At one end of a robot's brush beam this plate stands across two rails 220 mm apart and holds both the brush's end bearing and its motor, outdoors, 50 a year. From the beam's centreline, the brush axis lies 65 mm below, with a flange bearing on two M10 screws 45 mm above and below that axis, and a 42 × 12 mm ball bearing must sit in the plate itself; the planetary reducer, with a 60 mm pilot and four M6 threads on an 80 mm circle, drives the brush by a belt of fixed length at 290 mm between centres and must be adjustable for tension. Each rail, 100 mm high, offers two M6 screws 22 mm above and below the centreline; a hood ends against the plate, sloping from the rails to 48 mm either side at 160 mm up, a belt cover needs two M5 threads at 60 and 150 mm up, the glass can come within 165 mm below, and the belt pulls with 1.3 kN at peak.

One flat plate keeps both belt axes parallel, so I laser cut it from 12 mm 6061 and machine only the fits. 12 mm equals the ball bearing's width, and lets M6 threads, 22 mm deep, go into the edges that meet the rails.

The bearing's 42 mm seat is reamed on the brush axis. It sits next to the belt and takes its pull, because a self-aligning flange bearing alone would let the spindle tip.

For tension, the reducer's pilot hole and its four screw holes are slots 5 mm long between centres. They are centred 225 mm up, so the belt's nominal 290 mm falls in mid-travel.

The outline follows its neighbours. It is 220 mm wide between the rails, then slopes to a 96 mm neck just outside the hood, which closes the hood's end. Below, it narrows to a rounded tip 128 mm down, 37 mm short of the glass. Two M5 threads take the belt cover.

The model, in FreeCAD:

```python
"""Drive plate. x runs across the beam and y up from its centreline, so names in Y give x here, and names in Z give y. The reducer lies on z = 0, the belt cover on the other face. A 6004 bearing in its bore takes the belt's pull."""

import math
import FreeCAD as App
import Part
from FreeCAD import Vector

REDUCER_PILOT = 60
REDUCER_CIRCLE = 80
BALL_OD = 42
BEAM_Y = 110
BEAM_RAIL_H = 100
SLOT_Z = 22
PLATE_T = 12
HOOD_TOP = 158
HOOD_TOP_Y = 48
BRUSH_Z = -65
UNIT_BOLTS = 90
HANGER_TIP = -128  # 37 behind the brush's tips
MOTOR_Z = 225
MOTOR_SLIDE = 5  # tensions the brush's belt
COVER_SCREWS_Z = (60, 150)
COVER = [(-48, -85), (-14, HANGER_TIP), (14, HANGER_TIP), (48, -85), (48, 277), (26, 300), (-26, 300), (-48, 277)]
CLEARANCE = {3: 3.4, 4: 4.5, 5: 5.5, 6: 6.6, 8: 9, 10: 11, 12: 13.5, 16: 17.5}
PITCH = {3: 0.5, 4: 0.7, 5: 0.8, 6: 1, 8: 1.25, 10: 1.5, 12: 1.75, 16: 2}
BOTH = (1, -1)


def outline(points, height):
    """A plate through corners (x, y) or (x, y, radius)."""
    corners = [Vector(p[0], p[1], 0) for p in points]
    solid = Part.Face(Part.makePolygon(corners + corners[:1])).extrude(Vector(0, 0, height))
    for x, y, radius in (p for p in points if len(p) > 2):
        middle = Vector(x, y, height / 2)
        solid = solid.makeFillet(radius, [e for e in solid.Edges if e.CenterOfMass.distanceToPoint(middle) < 0.01])
    return solid


def mirrored(half):
    """The whole of an outline that is symmetric about x = 0."""
    return half + [(-p[0], *p[1:]) for p in half[::-1] if p[0]]


def ring(d, count, start=0):
    """Points evenly round a circle."""
    turns = [math.radians(start + 360 * k / count) for k in range(count)]
    return [(d / 2 * math.cos(a), d / 2 * math.sin(a)) for a in turns]


def holes(d, points):
    """Tools for holes right through the plate."""
    return [Part.makeCylinder(d / 2, PLATE_T, Vector(*p)) for p in points]


def slot(x, y, length, d):
    """A tool for a slot along y, its length between the arcs' centres."""
    r, s = d / 2, length / 2
    a, b = Vector(x + r, y - s, 0), Vector(x + r, y + s, 0)
    c, e = Vector(x - r, y + s, 0), Vector(x - r, y - s, 0)
    wire = Part.Wire([
        Part.LineSegment(a, b).toShape(),
        Part.Arc(b, Vector(x, y + s + r, 0), c).toShape(),
        Part.LineSegment(c, e).toShape(),
        Part.Arc(e, Vector(x, y - s - r, 0), a).toShape(),
    ])
    return Part.Face(wire).extrude(Vector(0, 0, PLATE_T))


def blind_threads(thread, points, face, depth):
    """Tools for tapped holes with their core drilled three pitches deeper."""
    core, bottom = (thread - PITCH[thread]) / 2, depth + 3 * PITCH[thread]
    inward = Vector(*face) * -1
    tools = []
    for p in (Vector(*p) for p in points):
        tap = Part.makeCylinder(thread / 2, depth, p, inward)
        drill = Part.makeCylinder(core, bottom - depth, p + inward * depth, inward)
        tip = Part.makeCone(core, 0, 0.6 * core, p + inward * bottom, inward)
        tools.append(tap.multiFuse([drill, tip]))
    return tools


REDUCER_BOLTS = ring(REDUCER_CIRCLE, 4, 45)


def bearing_plate(crown, bore):
    """A plate across the beam, with a pointed hanger for a flange unit; crown is the right half of its top."""
    h = BEAM_RAIL_H / 2
    solid = outline(mirrored([(14, HANGER_TIP, 8), (48, -85), (58, -h, 10), (BEAM_Y, -h), (BEAM_Y, h), *crown]), PLATE_T)
    tools = holes(bore, [(0, BRUSH_Z, 0)])
    tools += holes(10, [(0, BRUSH_Z + side * UNIT_BOLTS / 2, 0) for side in BOTH])
    for side in BOTH:
        tools += blind_threads(6, [(side * BEAM_Y, z, PLATE_T / 2) for z in (-SLOT_Z, SLOT_Z)], (side, 0, 0), 22)
    return solid.cut(tools)


plate = bearing_plate([(HOOD_TOP_Y, HOOD_TOP + 4), *COVER[4:6]], BALL_OD)
tools = [slot(0, MOTOR_Z, MOTOR_SLIDE, REDUCER_PILOT + 0.4)]
tools += [slot(x, MOTOR_Z + y, MOTOR_SLIDE, CLEARANCE[6]) for x, y in REDUCER_BOLTS]
tools += holes(5, [(0, z, 0) for z in COVER_SCREWS_Z])

result = plate.cut(tools).removeSplitter()
Part.show(result)
```
